On each side of a delivery robot a wheel carrier rocks on a pivot. This part is the journal of that pivot.

- An M8 bolt passes through it and clamps it between the carrier's two cheeks, so it moves with the carrier.
- It turns in two flanged polymer bushes of 12 mm bore and 12 mm length, pressed into both ends of a block 40 mm wide. Each flange is 1 mm thick and stands outside the block.
- The cheeks must never pinch the flanges.
- Motion: 3.5 degrees one way and 7 the other, at every bump, for years and without grease.
- Load: about 200 N at rest, with shocks at thresholds.
- Water from mopped floors can reach it.

Two per robot, 4,000 a year.

Polymer bushes last on a smooth, rust-free journal, so I choose 303 stainless. It is turned from bright bar, drilled, and then ground outside.

The outside is 11.94 mm, which leaves 0.06 mm of play in the 12 mm bushes. At rest the pressure is 200 / (12 x 24) = 0.7 MPa, so the size is set by the bolt inside and not by wear.

Length is what keeps the pivot free. Block and flanges measure 42 mm, and the sleeve is 42.4, so the bolt can be fully tightened on the sleeve while 0.4 mm of end float remains.

The bore is 8.2 mm, an easy fit on the M8 bolt, and leaves a wall of nearly 1.9 mm. A 0.5 mm chamfer on each outer edge leads it into the bushes without scraping them.

The model, in FreeCAD:

```python
"""Pivot sleeve. The pivot bolt clamps it between the carrier's cheeks, and it turns in the bushes."""

import FreeCAD as App
import Part
from FreeCAD import Vector

PIVOT_W = 40
BUSH_FLANGE = 1
END_FLOAT = 0.4
SLEEVE_D, SLEEVE_PLAY, SLEEVE_BORE, SLEEVE_L = 12, 0.06, 8.2, PIVOT_W + 2 * BUSH_FLANGE + END_FLOAT
EDGE = 0.5

sleeve = Part.makeCylinder((SLEEVE_D - SLEEVE_PLAY) / 2, SLEEVE_L)
sleeve = sleeve.makeChamfer(EDGE, [e for e in sleeve.Edges if isinstance(e.Curve, Part.Circle)])
sleeve = sleeve.cut(Part.makeCylinder(SLEEVE_BORE / 2, SLEEVE_L))

result = sleeve
Part.show(result)
```
